A spray tank is lowered into a drone, and its outlet pipe plugs into a cup below. Your part seals that joint and centres the pipe.

Heights are above the cup's datum. The cup has a ledge at 13 mm, with a 23 mm bore beneath it. Above the ledge its bore is 24.8 mm, opening to 25 mm at 21 mm, where a wide funnel begins. Two opposite windows, 8.2 × 2.7 mm, pierce its wall at 18 mm; the wall's outside is 29 mm across.

The pipe is 15.8 mm across, ends at 6 mm and is tapered to 14 mm over its last 2 mm. It arrives slanted or off centre, guided only by the funnel, and can push sideways with up to 80 N.

It holds back half a metre of liquid, often aggressive, and must let no air in when the pumps suck. Crews lift the tank out dozens of times a day, and the part must stay behind. One per aircraft, 10,000 a year.

Centring and sealing want opposite things, thick rubber and thin, so the boot does them at two heights.

A cone continues the cup's funnel down to a bore of 16.7 mm and 2.5 mm long, in the thick body that fills the cup. It takes the side load, and leaves the pipe 0.4 mm of play: the boot is pressed into a seat 0.4 mm smaller, rubber keeps its volume, and the bore closes by about 0.5 mm, to 16.2 mm. Moulded at 16.2 mm, it would close to 15.7 mm, and the 15.8 mm pipe would rub at every lift. Below it hangs a lip with a 1.2 mm wall, narrowing to 14 mm. The 15.8 mm pipe stretches it by an eighth, so it presses all round and follows small movements. The pipe's tapered end is 14 mm too, and enters without catching. Whether the lip stays tight at 80 N has to be tested.

Outside, the boot is 0.4 mm larger than its seat and rests on the ledge at 13 mm. Two lugs, 8 × 2.5 mm, snap into the windows, so the leaving pipe can't drag the boot along.

It is moulded in FKM, which resists crop chemicals and is soft enough to strip from the mould.

CAD program (FreeCAD, mm):

```python
"""Seat boot."""

import FreeCAD as App
import Part
from FreeCAD import Vector

FAR = 400  # reach of a cut that passes through everything
CUP_D = 29
CUP_BORE = 23
BOOT_FOOT, BOOT_TOP, BOOT_SEAT, BOOT_GRIP = 13, 21, 25, 0.4  # the boot is squeezed into the cup, down to a ledge
BOOT_LUG_Z, BOOT_LUG_W, BOOT_LUG_H = 18, 8, 2.5  # its two lugs snap into windows of the cup
GUIDE_BORE, GUIDE_L, LIP_Z, LIP_BORE, BOOT_WALL = 16.7, 2.5, 10, 14, 1.2  # its bore, which closes by 0.5 in the cup, centres the tank's coupling, and the lip below seals on it


def turned(*profile):
    """Revolves corners (r, z) about z."""
    points = [Vector(u, 0, z) for u, z in profile]
    face = Part.Face(Part.makePolygon(points + points[:1]))
    return face.revolve(Vector(0, 0, 0), Vector(0, 0, 1), 360)


def ring(outside, inside, z0, high):
    base = Vector(0, 0, z0)
    return Part.makeCylinder(outside / 2, high, base).cut(Part.makeCylinder(inside / 2, high, base))


def boot_lug():
    corner = Vector(-BOOT_LUG_W / 2, -FAR, BOOT_LUG_Z - BOOT_LUG_H / 2)
    bar = Part.makeBox(BOOT_LUG_W, 2 * FAR, BOOT_LUG_H, corner)
    return bar.makeFillet(0.8, [e for e in bar.Edges if e.Length > FAR])


r, guide, lip = (BOOT_SEAT + BOOT_GRIP) / 2, GUIDE_BORE / 2, LIP_BORE / 2
lugs = ring(CUP_D - 1, CUP_BORE, BOOT_FOOT, BOOT_TOP - BOOT_FOOT).common(boot_lug())

boot = turned((lip, LIP_Z), (lip + BOOT_WALL, LIP_Z), (guide + BOOT_WALL, BOOT_FOOT), (r - 0.1, BOOT_FOOT), (r, BOOT_TOP), (r - 0.25, BOOT_TOP),
              (guide, BOOT_FOOT + GUIDE_L), (guide, BOOT_FOOT))
neck = [e for e in boot.Edges if isinstance(e.Curve, Part.Circle) and abs(e.Curve.Radius - guide - BOOT_WALL) < 0.001]
boot = boot.makeFillet(0.5, neck)

result = boot.fuse(lugs).removeSplitter()
Part.show(result)
```
